Four lines run down the flat front of a moving ram, 140 mm wide, and must be held so that they neither slide nor chafe at 1.2 m/s. Measured from the ram's centreline, they are a 12 mm air hose at −30 mm, a 10 mm cable at −8 mm, and two 8 mm cables at +18 and +34 mm. The ram has M4 threads 52 mm either side of centre at each clamping point. With 60 machines a year and four points on each, we need 240.

Three line sizes in one clamp make a shape that is slow to machine, and 240 a year won't repay a mould. Sintered PA12 gives the slots directly and has no sharp metal edge to cut a jacket.

The clamp is a bar 120 × 17 × 15 mm with four open slots on the ram side. Each slot is 0.6 mm wider than its line, so the line drops in, and 0.6 mm shallower, so tightening presses it on to the ram. The squeeze is the same for thick and thin lines, as each slot has its own depth.

Above the deepest slot 5.6 mm of nylon remains. Two 4.5 mm holes, 104 mm apart, take the M4 screws outside the lines, where the bar seats flat on the ram and limits the squeeze.

The part in build123d (millimetres):

```python
"""Cable clamp."""

from build123d import *

def grid(us, vs):
    return [(u, v) for u in us for v in vs]


def pair(middle, spacing):
    return [middle - spacing / 2, middle + spacing / 2]


CLEAR = {4: 4.5, 5: 5.5, 6: 6.6, 8: 9, 10: 11, 12: 14, 16: 18}
CLAMP_SCREWS = pair(0, 104)
RAM_LINES = (-30, -8, 18, 34)
RAM_LINE_DS, CLAMP_SQUEEZE = (12, 10, 8, 8), 0.6  # each clamp presses the lines on to the ram
X, Y, Z = Vector(1, 0, 0), Vector(0, 1, 0), Vector(0, 0, 1)
WAY = {"X": X, "Y": Y, "Z": Z}
CUT, MIDDLE = Mode.SUBTRACT, [(0, 0)]


def across(axis, level):
    return {"X": Plane.YZ.offset(level), "Y": Plane.XZ.offset(-level), "Z": Plane.XY.offset(level)}[axis]


def pull(sketch, axis, a, b, mode=Mode.ADD):
    extrude(sketch.sketch, amount=b - a, dir=WAY[axis], mode=mode)


def slab(axis, a, b, w, h, at=MIDDLE, r=0, mode=Mode.ADD):
    with BuildSketch(across(axis, a)) as s, Locations(*at):
        RectangleRounded(w, h, r) if r else Rectangle(w, h)
    pull(s, axis, a, b, mode)


def rod(axis, a, b, d, at=MIDDLE, mode=Mode.ADD):
    with BuildSketch(across(axis, a)) as s, Locations(*at):
        Circle(d / 2)
    pull(s, axis, a, b, mode)


def block(x0, x1, y0, y1, z0, z1, mode=Mode.ADD):
    slab("Z", z0, z1, abs(x1 - x0), abs(y1 - y0), [((x0 + x1) / 2, (y0 + y1) / 2)], mode=mode)


def hole(axis, a, b, d, at=MIDDLE):
    rod(axis, a, b, d, at, CUT)


with BuildPart() as p:
    block(-60, 60, -17, 0, -7.5, 7.5)
    for x, d in zip(RAM_LINES, RAM_LINE_DS):
        block(x - d / 2 - 0.3, x + d / 2 + 0.3, CLAMP_SQUEEZE - d, 0, -7.5, 7.5, CUT)
    hole("Y", -17, 0, CLEAR[4], grid(CLAMP_SCREWS, [0]))

result = p.part
```
